- What it does: stacked to 225 mm, these pieces form the iron core under a servo motor's magnets and carry flux from pole to pole.
- Shaft: 49.9 mm across, bonded in. A key 14 mm wide stands up to radius 28.5 mm and runs along 160 mm of the stack.
- Magnets: six poles of curved tiles are bonded outside, with an inner radius of 43.05 mm. They turn with the core, so its flux is steady. Half a pole sends 0.3 T across 27 mm of air gap.
- Stack: baking varnish bonds it face to face, so the iron beyond the key's ends passes its torque to the iron on the key.
- Torque on the whole core: 81 Nm at peak.
- Speed 2,000 rpm, up to 145 °C, dry.
- 135,000 a year.

Steady flux causes almost no eddy currents, so the core doesn't need electrical steel. Plain DC01 is stamped in 0.5 mm sheets, ten to a packet 5 mm thick. The stack takes 45 packets, and a progressive die suits 135,000 packets a year.

The outside is 86 mm, which leaves 0.05 mm under the tiles for adhesive. The bore is 50 mm, with the same film on the shaft.

The keyway is 14.05 mm wide and reaches radius 28.8 mm, so the key bears on its sides and clears the top by 0.3 mm. The narrowest iron is at its corners, 29.6 mm from the axis: 43 − 29.6 = 13.4 mm, which carries 27 × 0.3 / 13.4 = 0.60 T, far from saturation.

If the adhesive carried nothing, 81 Nm at about 26.8 mm would put 3,000 N on the key. Spread over 3.5 mm of height and 146 mm of straight flank, that is 6 MPa.

The model, in build123d:

```python
"""A packet of ten rotor laminations, drawn as one solid."""

from build123d import *

KEY_PLAY = 0.05
CORE_SEAT_R = 25
CORE_R = 43
ROTOR_SHEET_T = 5
CORE_KEY = (14, 9, 160, 5.5)


def keyway_top(key, shaft_r):
    return shaft_r - key[3] + key[1] + 0.3


def keyway(key, shaft_r):
    """The keyway in a hub, toward +Y."""
    with BuildSketch() as way:
        Rectangle(key[0] + KEY_PLAY, keyway_top(key, shaft_r), align=(Align.CENTER, Align.MIN))
    return way.sketch


with BuildPart() as sheet:
    with BuildSketch():
        Circle(CORE_R)
        Circle(CORE_SEAT_R, mode=Mode.SUBTRACT)
        add(keyway(CORE_KEY, CORE_SEAT_R), mode=Mode.SUBTRACT)
    extrude(amount=ROTOR_SHEET_T)

result = sheet.part
```
